The right front corner of a mobile robot's chassis needs an upright that two covers screw to. Take x to the right of the centreline, y toward the rear and z up from the floor.

- The steel side plate, x = 189 to 193, joins its back at y = −66.
- The deck's underside is at z = 261; stay 15 off the floor.
- A flat side cover lies on it at y = −70, with M4 screws at x = 185 and z = 72, 132 and 212.
- The front housing is 2 mm sheet. Its bevelled outer face starts at (123, −155) and runs back and outward at 57° to the x axis. Its M4 screws sit at y = −90, z = 50 and 206.
- A scanner looks out just ahead: keep everything behind y = −98.

The covers take knocks of about 250 N. We make 50 robots a year.

Two covers meet here at an angle, so one strip with a single bend can back them both. I use 4 mm S235, laser cut and bent through 57°, with an inside radius of 4. It welds directly to the steel side plate.

The short leg lies along y = −70 and ends flush with the side plate at x = 193. The other follows the inside of the housing's bevel, so the 2 mm sheet lies flat on it. Both legs run from z = 20 to 261, which supports the covers from their lower edges up to the deck.

The screws go into M4 threads cut in the post. Four millimetres gives 5.7 turns at 0.7 pitch, enough for cover screws without nuts that nobody could reach.

The bevelled leg stops at about y = −95, behind the scanner's limit. The housing holes still have 7.4 mm from their centres to the edge.

The part in FreeCAD (millimetres):

```python
"""Right post."""

from math import cos, radians, sin, tan
import FreeCAD as App
import Part
from FreeCAD import Vector

PLATE = 4
COVER = 2
SKIRT_Z, DECK_Z = 20, 265
FRAME_X = 193
FRONT_Y = -72
UNDER_Z = DECK_Z - PLATE
POST_T = 4
POST_Y = FRONT_Y + COVER
BOX_FRONT_SCREWS = [(185, z) for z in (72, 132, 212)]
HOUSING_T = 2
HOUSING_Y = -155
FACE_X, BEVEL = 123, 57
HOUSING_SCREW_Y, HOUSING_SCREW_Z = -90, (50, 206)


def bevel_x(y, inset=0):
    """Where the housing's bevel lies at y, inset from its outer face."""
    return FACE_X + (y - HOUSING_Y) / tan(radians(BEVEL)) - inset / sin(radians(BEVEL))


def round_bend(shape, corner, radius):
    """Round the upright edge that starts at the corner."""
    middle = corner + Vector(0, 0, (UNDER_Z - SKIRT_Z) / 2)
    edges = [e for e in shape.Edges if e.CenterOfMass.distanceToPoint(middle) < 0.01]
    return shape.makeFillet(radius, edges)


inset, tip = HOUSING_T + POST_T / 2, HOUSING_SCREW_Y - 4  # the bevelled leg ends behind the scanner's limit, y = -98
outward = Vector(sin(radians(BEVEL)), -cos(radians(BEVEL)), 0)
leg_end = Vector(bevel_x(tip, inset), tip, SKIRT_Z)
back_y = POST_Y + POST_T
inside = Vector(bevel_x(POST_Y, HOUSING_T), POST_Y, SKIRT_Z)
outside = Vector(bevel_x(back_y, HOUSING_T + POST_T), back_y, SKIRT_Z)

section = Part.makePolygon([
    Vector(FRAME_X, POST_Y, SKIRT_Z),
    inside,
    leg_end + outward * (POST_T / 2),
    leg_end - outward * (POST_T / 2),
    outside,
    Vector(FRAME_X, back_y, SKIRT_Z),
    Vector(FRAME_X, POST_Y, SKIRT_Z),
])
post = Part.Face(section).extrude(Vector(0, 0, UNDER_Z - SKIRT_Z))
post = round_bend(post, inside, POST_T)
post = round_bend(post, outside, 2 * POST_T)

holes = [Part.makeCylinder(4 / 2, POST_T, Vector(x, POST_Y, z), Vector(0, 1, 0)) for x, z in BOX_FRONT_SCREWS]
holes += [
    Part.makeCylinder(4 / 2, HOUSING_T + POST_T, Vector(bevel_x(HOUSING_SCREW_Y), HOUSING_SCREW_Y, z), outward * -1)
    for z in HOUSING_SCREW_Z
]
post = post.cut(holes)

result = post
Part.show(result)
```
